A vertical lifting screw is driven from above through a jaw coupling. Design the piece between the screw's bearing housing and the motor's reducer. It also has to hold the bearings' outer rings down.

Heights are from the housing's flange.
- Housing: flange 96 mm across; spigot 62 mm across, 3.5 high. Four M6 screws on an 80 mm circle go down through your piece and the flange.
- Bearings: 47 mm outside, top at height 4. Touch only the outer ring, which means outside 40 mm diameter.
- Bearing lock nut: 32 mm across, up to 13.5.
- Coupling: 40 mm across, from 19 to 74. Set screws at 30 and 61; the upper one is tightened after the reducer is on.
- Reducer: 50 mm pilot, 3 long; four M5 screws on a 70 mm circle; shaft 32 long, which must end above 49.

Reducer and motor weigh 3 kg and stand 205 mm tall. Torque: 12.7 N·m at most. 300 a year.

Screw and reducer must share one axis, so both locating bores belong in a turned part. Torque and weight are small, and aluminium 6061 cuts fast; at 300 a year, turning from thick tube needs no mould.

Below, a 62 mm bore, 4.5 deep, fits over the spigot and ends at a lip that holds the bearings down through a shim. Lip and shim are open to 41 mm, so they press on the outer ring only and clear the lock nut. Above it, one 50 mm bore runs to the top: it takes the reducer's pilot and leaves 5 mm round the coupling.

A lip at the bearings' nominal height, 4 deep, would not surely hold the outer rings down: each bearing may be 0.12 mm narrower, so the pair can lie 0.24 mm below it. At 4.5 deep the gap is 0.5 to 0.74 mm, which always leaves room for a flat steel shim between bearings and lip, 61.5 mm outside so that the 62 mm bore centres it, and 41 mm inside. Measure the gap on each unit, and choose the shim 0.02 to 0.05 mm thicker, so from 0.52 to 0.79 mm; the four M6 screws then clamp the rings.

The height is 82 mm. The reducer's shaft then ends at 50, inside the coupling's upper half.

Between two 10 mm flanges the outside is turned down to 60, which leaves a 5 mm wall and room for the M6 heads. Four 11 mm holes in the upper flange let the key reach them. A 12 mm side hole at height 61 reaches the upper set screw; the lower one is tightened before this part goes on.

The model, in OpenSCAD:

```openscad
// Motor lantern.
// Shuts in the outer rings, encloses the coupling and carries the lift's reducer.

$fn = 96;
eps = 0.01;

LEAD_IN = 0.5;  // chamfer on seats, spigots and shaft ends
SHELF_Z = 587;
SHELF_T = 18;
SHELF_TOP = SHELF_Z + SHELF_T;
THRUST_BEARING = [20, 47, 14];
THRUST_Z = SHELF_TOP - 10;
HOUSING_D = 96;
HOUSING_SPIGOT = 62;
HOUSING_FLANGE = 14;
HOUSING_BOLTS = 80;
LIP_D = 41;
HOUSING_HOLE = 6.6;  // ISO 273 medium
LANTERN_H = 82;
LANTERN_WAIST = 60;
LANTERN_FLANGE = 10;
LANTERN_Z = SHELF_TOP + HOUSING_FLANGE;
COUPLING_Z = LANTERN_Z + 19;
SET_SCREW_Z = [11, 42];
SERVO_PILOT = 50;
SERVO_BOLTS = 70;

HOUSING_SEAT = THRUST_Z - SHELF_TOP;
HOUSING_END = HOUSING_SEAT + 2 * THRUST_BEARING[2] - 0.5;
SHIM_ROOM = 0.5;  // over bearings of full width; the shim is chosen by measurement
LANTERN_LIP = HOUSING_END + 0.5 + SHIM_ROOM - HOUSING_FLANGE;
LANTERN_BELOW = [
    [LIP_D / 2, LANTERN_LIP],
    [HOUSING_SPIGOT / 2, LANTERN_LIP],
    [HOUSING_SPIGOT / 2, LEAD_IN],
    [HOUSING_SPIGOT / 2 + LEAD_IN, 0]
];
LANTERN_ABOVE = [
    [SERVO_PILOT / 2 + LEAD_IN, LANTERN_H],
    [SERVO_PILOT / 2, LANTERN_H - LEAD_IN],
    [SERVO_PILOT / 2, LANTERN_FLANGE],
    [LIP_D / 2, LANTERN_FLANGE]
];

// Puts count copies of the children on a circle of diameter d.
module circle_of(d, count, start = 45) {
    for (k = [0 : count - 1])
        rotate([0, 0, start + k * 360 / count])
            translate([d / 2, 0, 0])
                children();
}

// A hole that runs from the origin down z, open at both ends.
module bore(d, depth) {
    translate([0, 0, -depth - eps])
        cylinder(d = d, h = depth + 2 * eps);
}

module motor_lantern() {
    difference() {
        rotate_extrude($fn = 192)
            polygon(concat(
                LANTERN_BELOW,
                [
                    [HOUSING_D / 2, 0],
                    [HOUSING_D / 2, LANTERN_FLANGE],
                    [LANTERN_WAIST / 2, LANTERN_FLANGE],
                    [LANTERN_WAIST / 2, LANTERN_H - LANTERN_FLANGE],
                    [HOUSING_D / 2, LANTERN_H - LANTERN_FLANGE],
                    [HOUSING_D / 2, LANTERN_H]
                ],
                LANTERN_ABOVE
            ));

        translate([0, 0, LANTERN_FLANGE])
            circle_of(HOUSING_BOLTS, 4)
                bore(HOUSING_HOLE, LANTERN_FLANGE);

        translate([0, 0, LANTERN_H]) {
            circle_of(HOUSING_BOLTS, 4)
                bore(11, LANTERN_FLANGE);  // for the driver
            circle_of(SERVO_BOLTS, 4, 0)
                bore(5, LANTERN_FLANGE);
        }

        translate([-LANTERN_WAIST / 2, 0, COUPLING_Z + SET_SCREW_Z[1] - LANTERN_Z])
            rotate([0, -90, 0])
                bore(12, 10);  // reaches the coupling's set screw
    }
}

motor_lantern();
```
